A welding arm carries its wire spool beside the turret. This piece joins the spool holder to a pad on the turret's deck, and 200 are wanted each year.

Datum: midway between the pad's two inner screws, on the pad's top.
- Pad: three M8 threads, two at 19 mm to either side of the datum, one 26 mm outward. The pad ends 38 mm outward.
- Spool holder: bolts to an upright face 97 mm outward. Its M8 spindle screw is 33 mm up and 24 mm to the right, seen from outside. An M6 screw that stops it turning is 49 mm up and 10 mm to the left.
- Holder and full spool weigh about 9 kg, with their centre 114 mm beyond the pad's edge.
- The turret turns at up to 169 degrees a second. Workshop air, some spatter.

A horizontal pad and an upright mounting face call for an angle. One fold in plate makes it with no weld, so I laser-cut S235, fold it once and powder coat it.

The plate is sized where it leaves the pad. There 9 × 9.81 × 114 = 10,100 N mm bends a section 90 wide and 5 thick: 10,100 / 375 = 27 MPa, against a yield of 235. Turning adds little: at about 0.27 m from the turret's axis the spool pulls outward with some 21 N. I keep the large margin because the arm also stops hard.

The foot is 109 mm long. It runs 12 mm inward of the two inner screws and out to the mounting face. The upright is 67 mm high, which leaves 18 mm above the M6 screw. The inside bend radius equals the thickness, 5 mm. All holes are plain clearance holes, 9 mm for M8 and 6.6 for M6, so nothing is machined after cutting.

The model, in build123d:

```python
"""Spool bracket. The origin is on the turret's axis, level with the arm's foot; the datum lies at (31, -108, 292). Outward is -y, up is +z."""

import math
from typing import NamedTuple
from build123d import *

PITCH = {2.5: 0.45, 3: 0.5, 4: 0.7, 5: 0.8, 6: 1, 8: 1.25, 10: 1.5, 12: 1.75}
TAP_DRILL = {2.5: 2.05, 3: 2.5, 4: 3.3, 5: 4.2, 6: 5, 8: 6.8, 10: 8.5, 12: 10.2}
CLEAR = {2.5: 2.9, 3: 3.4, 4: 4.5, 5: 5.5, 6: 6.6, 8: 9, 10: 11, 16: 18}
CUT = Mode.SUBTRACT


def top(z, x=0, y=0):
    return Plane((x, y, z), (1, 0, 0), (0, 0, 1))


def far(y, x=0, z=0):
    """Looks toward +y; its sketch axes are x and -z."""
    return Plane((x, y, z), (1, 0, 0), (0, 1, 0))


def rear(x, y=0, z=0):
    """Looks toward +x; its sketch axes are y and z."""
    return Plane((x, y, z), (0, 1, 0), (1, 0, 0))


def flipped(spots):
    """The same places, seen from the other side."""
    return tuple((x, -y) for x, y in spots)


def rect(x0, y0, x1, y1, r=0):
    return [(x0, y0, r), (x1, y0, r), (x1, y1, r), (x0, y1, r)]


def corners(points):
    """For each corner (x, y) or (x, y, radius): where its arc starts, its middle, where it ends."""
    found = []
    for before, here, after in zip([points[-1], *points], points, [*points[1:], points[0]]):
        p, r = Vector(*here[:2]), here[2] if len(here) > 2 else 0
        a, b = (Vector(*before[:2]) - p).normalized(), (Vector(*after[:2]) - p).normalized()
        half = math.radians(a.get_angle(b)) / 2
        found.append((p + a * (r / math.tan(half)), p + (a + b).normalized() * (r / math.sin(half) - r), p + b * (r / math.tan(half))) if r else (p, p, p))
    return found


def outline(points):
    """A face within corners (x, y) or (x, y, radius)."""
    arcs, edges = corners(points), []
    for (start, middle, end), (following, _, _) in zip(arcs, [*arcs[1:], arcs[0]]):
        if (end - start).length > 1e-6:
            edges.append(Edge.make_three_point_arc(start, middle, end))
        if (following - end).length > 1e-6:
            edges.append(Edge.make_line(end, following))
    return Face(Wire(edges))


def slab(plane, shape, a, b, mode=Mode.ADD):
    """Extrudes an outline on a plane from height a to b."""
    face = shape if isinstance(shape, Face) else outline(shape)
    extrude(plane.offset(a) * face, amount=b - a, dir=plane.z_dir, mode=mode)


class Holes(NamedTuple):
    """A pattern of holes in a face. A tapped one is drawn at its major diameter, and drilled three pitches deeper if blind."""

    plane: Plane
    spots: tuple
    d: float
    depth: float
    kind: str = "through"  # through, blind, reamed, flat, tapped, tapped through
    above: float = 0.0  # metal that stands over the face
    fine: float = 0.0  # the pitch of a fine thread

    @property
    def pitch(self):
        return self.fine or PITCH[self.d]

    @property
    def core(self):
        return self.d - self.fine if self.fine else TAP_DRILL[self.d]

    @property
    def drilled(self):
        return self.depth + (3 * self.pitch if self.kind == "tapped" else 0)

    def places(self, lift=0.0):
        return [Location(self.plane) * Pos(x, y, lift) for x, y in self.spots]

    def threads(self):
        return [thread(self.d, self.pitch, p.position, q.position) for p, q in zip(self.places(), self.places(-self.depth))]

    def solids(self):
        r = self.d / 2
        tip = [(self.core / 2, -self.depth), (self.core / 2, -self.drilled)] if self.kind == "tapped" else []
        tool = Solid.revolve(Plane.XZ * outline([(0, self.above), (r, self.above), (r, -self.depth), *tip, (0, -self.drilled)]), 360, Axis.Z)
        return [place * tool for place in self.places()]


class Recess(NamedTuple):
    """A bore (shape: its diameter) or pocket (its corners) below a face; with no depth, the face itself."""

    plane: Plane
    shape: object
    depth: float = 0.0
    above: float = 0.0  # metal that stands over the face
    lead: float = 0.0  # the lead-in chamfer of a bore
    flare: float = 1.0  # that chamfer's width, of its depth

    @property
    def floor(self):
        return self.plane.offset(-self.depth)

    def solids(self):
        if isinstance(self.shape, list):
            return [Solid.extrude(self.floor * outline(self.shape), self.plane.z_dir * (self.depth + self.above))]
        r = self.shape / 2
        mouth = [(r, -self.lead), (r + self.lead * self.flare, 0)] if self.lead else [(r, self.above)]
        return [Location(self.plane) * Solid.revolve(Plane.XZ * outline([(0, -self.depth), (r, -self.depth), *mouth, (0, mouth[-1][1])]), 360, Axis.Z)]


def cut(*features):
    """Takes hole patterns and recesses out of the part that is being built."""
    for feature in features:
        add(feature.solids(), mode=CUT)


def thread(d, pitch, start, end, male=False):
    return {"male": male, "d": d, "pitch": pitch, "from": [*start], "to": [*end]}


def folded(plane, line, thick, radius, a, b):
    """Sheet along a line of corners, its metal on the line's left, with that inside radius at each bend."""
    points = [Vector(*p) for p in line]
    ways = [(q - p).normalized() for p, q in zip(points, points[1:])]
    one, other = [], []
    for p, u, v in zip(points, [ways[0], *ways], [*ways, ways[-1]]):
        turn = u.cross(v).Z
        q = p + Vector(-u.Y - v.Y, u.X + v.X) * (thick / (1 + u.dot(v)))
        one.append((p.X, p.Y, 0 if u is v else radius + thick * (turn > 0)))
        other.append((q.X, q.Y, 0 if u is v else radius + thick * (turn < 0)))
    slab(plane, one + other[::-1], a, b)


DECK_UNDER = 272
BRACKET_PAD = 292
BRACKET_SEAT = Recess(top(BRACKET_PAD), rect(-30, -190, 100, -94, 20), above=5)
BRACKET_TAPS = Holes(BRACKET_SEAT.plane, ((12, -108), (50, -108), (31, -134)), 8, BRACKET_PAD - DECK_UNDER, "tapped through")
SPOOL_AT = (55, -200, 325)  # x and z of the spindle screw, and y of the upright's inner face
BRACKET_THICK = 5
BRACKET_LINE = [(SPOOL_AT[1] - BRACKET_THICK, SPOOL_AT[2] + 34), (SPOOL_AT[1] - BRACKET_THICK, BRACKET_PAD), (-96, BRACKET_PAD)]
BRACKET_ENDS = (-4, 86)
SPIDER_PIN = (-34, 16)  # the M6 screw that keeps the spool holder from turning, measured from the spindle screw
BRACKET_FOOT_HOLES = Holes(top(BRACKET_PAD + BRACKET_THICK), BRACKET_TAPS.spots, CLEAR[8], BRACKET_THICK)
BRACKET_HOLES = [Holes(far(SPOOL_AT[1], SPOOL_AT[0], SPOOL_AT[2]), flipped([spot]), CLEAR[d], BRACKET_THICK) for spot, d in (((0, 0), 8), (SPIDER_PIN, 6))]

with BuildPart() as bracket:
    folded(rear(0), BRACKET_LINE, BRACKET_THICK, BRACKET_THICK, *BRACKET_ENDS)
    cut(BRACKET_FOOT_HOLES, *BRACKET_HOLES)

result = bracket.part
```
